Each water drain on a flugelhorn needs a small spout for a cork to close on.

- It is fixed in a 3.5 mm hole in the outer curve of a bent brass tube. The wall is 0.5 mm, and the tube 11 to 14 mm across.
- A spring-loaded cork, 6.5 mm across, closes it with about 4 N. Unpressed, the cork's face would lie 2.1 mm above the tube's surface.
- It must seal against 0.2 bar and let water out quickly when the cork lifts.
- It must stand at the right height without being measured in.
- The cork is soft and should not be cut.
- Three per horn, 1,200 a year.

Height decides the seal. The nipple stands 2.5 mm above the tube, so it sinks 0.4 mm into the cork and closes even if the cork is not quite square.

A 1 mm bevel narrows the top from 5 mm to 3 mm, which leaves a flat lip 0.3 mm wide round the 2.4 mm bore. At first touch the 4 N acts on about 2.5 mm², or 1.6 MPa. On a full 5 mm face it would be under 0.3 MPa. The lip is flat, not a knife edge, to spare the cork.

Below, a 3.45 mm spigot, 0.8 mm long, passes through the wall with 0.05 mm for solder. The 5 mm shoulder rests on the tube and sets the height by itself.

All its faces are round about one axis, so it is turned from free-cutting C360 brass bar, with the seat faced first.

The model, in OpenSCAD:

```openscad
// Drain nipple.

$fn = 96;

PLAY = 0.05;
NIPPLE_D = 5;
NIPPLE_H = 2.5;
DRAIN_D = 3.5;
DRAIN_BORE = 2.4;
DRAIN_SPIGOT = 0.8;
NIPPLE_BEVEL = 1;

// Round piece from half its section, given as [diameter, height] points.
module turned(points) {
    rotate_extrude()
        polygon([for (p = points) [p[0] / 2, p[1]]]);
}

turned([
    [DRAIN_BORE, -DRAIN_SPIGOT],
    [DRAIN_D - PLAY, -DRAIN_SPIGOT],
    [DRAIN_D - PLAY, 0],
    [NIPPLE_D, 0],
    [NIPPLE_D, NIPPLE_H - NIPPLE_BEVEL],
    [NIPPLE_D - 2 * NIPPLE_BEVEL, NIPPLE_H],
    [DRAIN_BORE, NIPPLE_H]
]);
```
